This part turns a piston's 7.15 mm lift into 6 mm of outward travel at three gripper jaws, and pulls them back. 500 a year.

Datum: underside of the head, on the axis, z up; millimetres.
- Jaws 120 degrees apart. Each has a T slot 9.5 by 3.5 behind lips 3.6 thick with a gap of 5, then a throat 10 wide. It leans inward going up, 40 degrees to z; closed, the lips bear at radius 6 at z 11.
- The head moves in a three-armed well: arms 17.4 long, 9 wide, with roots of radius 10 between them and corners of radius 3.2 at their ends.
- The rod runs in an 11 mm reamed hole, z -12.3 to -0.5, past a rubber ring at z -7 to -4.8.
- The piston has an 11 mm socket 6.5 deep, its floor at z -26. An M5 screw reaches 8 mm into the rod.
- Loads: 1215 N down, 1005 N up.
- Greased; enters from above.

Rod and head are one piece, so no joint lies between rod and hooks. The steel is 16MnCr5: the rod is turned and the head milled, then head and seal track are case-hardened and the rod and slopes ground.

Each arm is 8 wide and carries a T hook on a neck of 4. The hook is 3.46 thick, which leaves 0.04 of play in its slot. Its shoulders take 405 N along the axis an arm when closing, which without friction is 405 / sin 40° = 630 N square to their faces, and its sloping back pushes when opening. The runways beside the neck are 4.2 wide, so they clear the 3.6 lips, and they pass right through so that a disc wheel can grind the shoulders.

The head is 10.5 high, with arms 17 long and roots of radius 10 between them. The rod is 10.96 across. An undercut 2.5 long under the head frees the grinding wheel, and it lies above the rubber ring's track at both ends of the stroke. A tapered nose leads the rod through that ring.

CAD program (CadQuery, mm):

```python
"""Wedge. The head stands on z = 0, the rod points down."""

import math
import cadquery as cq

POINT = 140
PITCH = {3: 0.5, 4: 0.7, 5: 0.8, 6: 1}  # ISO metric coarse threads
CORE = {d: round(d - pitch, 1) for d, pitch in PITCH.items()}
JAW_Z = 51.5
SLOPE, HOOK_AT = 40, 6                  # to the axis, and the shoulders' radius at the jaws' height
HOOK_W, HOOK_T, NECK_W, HOOK_ROOT = 8, 3.5, 4, 0.5
HOOK_PLAY, RUNWAY_W = 0.04, 4.2         # the lips' runways pass right through the wedge
WEDGE_Z, WEDGE_H = 40.5, 10.5
ARM_L, ARM_CORNER, ARM_ROOT = 17, 2.5, 10
ROD_D, ROD_PLAY, ROD_END_Z = 11, 0.04, 14.5
ROD_L = WEDGE_Z - ROD_END_Z
ROD_RELIEF_D, ROD_RELIEF_W, ROD_RELIEF_RAMP, ROD_ROOT = 10.4, 2.5, 1, 0.8  # undercut like DIN 509 E
ROD_NOSE, ROD_NOSE_L = 0.4, 1.1         # lead-in for the rod seal
ROD_M, ROD_THREAD, ROD_HOLE = 5, 9.5, 12
UP_SLOPE = cq.Vector(-math.sin(math.radians(SLOPE)), 0, math.cos(math.radians(SLOPE)))


def hook_plane(x, z):
    """Across the hook at its shoulders: x sideways, y toward the hook's back."""
    return cq.Plane(origin=(x, 0, z), xDir=(0, 1, 0), normal=UP_SLOPE * -1)


def turned(profile):
    """A solid of revolution about Z from (radius, z) corners."""
    return cq.Workplane("XZ").polyline(profile).close().revolve(360, (0, 0), (0, 1))


def tapped(m, thread_depth, depth):
    """The room of a tapped blind hole along -Z with the drill's point."""
    core = CORE[m] / 2
    point = core / math.tan(math.radians(POINT / 2))
    return turned([(0, 0), (m / 2, 0), (m / 2, -thread_depth), (core, -thread_depth),
                   (core, -depth), (0, -depth - point)])


def from_axis(edge):
    return math.hypot(edge.Center().x, edge.Center().y)


def three_arms(length, width, corner, root, height):
    arm = cq.Workplane("XY").box(length, width, height, centered=(False, True, False))
    arms = arm
    for angle in (120, 240):
        arms = arms.union(arm.rotate((0, 0, 0), (0, 0, 1), angle))
    arms = arms.edges("|Z").filter(lambda e: from_axis(e) > length).fillet(corner)
    return arms.edges("|Z").filter(lambda e: from_axis(e) < length / 2).fillet(root)


SHOULDER = cq.Vector(HOOK_AT, 0, JAW_Z - WEDGE_Z)     # on the wedge

# A runway in each side of the arm, and the slope of its back; a disc wheel passes along all three
runways = (
    cq.Workplane(hook_plane(SHOULDER.x, SHOULDER.z))
    .pushPoints([(s * (NECK_W + ARM_L) / 2, (HOOK_PLAY - RUNWAY_W) / 2) for s in (-1, 1)])
    .rect(ARM_L - 2 * HOOK_ROOT, RUNWAY_W - 2 * HOOK_ROOT)
    .offset2D(HOOK_ROOT)
    .extrude(2 * ARM_L, both=True)
)
back = (
    cq.Workplane(hook_plane(SHOULDER.x, SHOULDER.z))
    .center(0, HOOK_T - HOOK_PLAY / 2 + ARM_L / 2)
    .rect(ARM_L, ARM_L)
    .extrude(2 * ARM_L, both=True)
)

wedge = three_arms(ARM_L, HOOK_W, ARM_CORNER, ARM_ROOT, WEDGE_H)
for angle in (0, 120, 240):
    wedge = wedge.cut(runways.rotate((0, 0, 0), (0, 0, 1), angle))
    wedge = wedge.cut(back.rotate((0, 0, 0), (0, 0, 1), angle))

rod = (ROD_D - ROD_PLAY) / 2
wedge = wedge.union(
    turned([(0, -ROD_L), (rod - ROD_NOSE, -ROD_L), (rod, ROD_NOSE_L - ROD_L), (rod, -ROD_RELIEF_W),
            (ROD_RELIEF_D / 2, ROD_RELIEF_RAMP - ROD_RELIEF_W), (ROD_RELIEF_D / 2, 0), (0, 0)])
)
wedge = wedge.edges("%CIRCLE").edges(cq.selectors.NearestToPointSelector((0, 0, 0))).fillet(ROD_ROOT)
wedge = wedge.cut(
    tapped(ROD_M, ROD_THREAD, ROD_HOLE).rotate((0, 0, 0), (1, 0, 0), 180).translate((0, 0, -ROD_L))
)

result = wedge
```
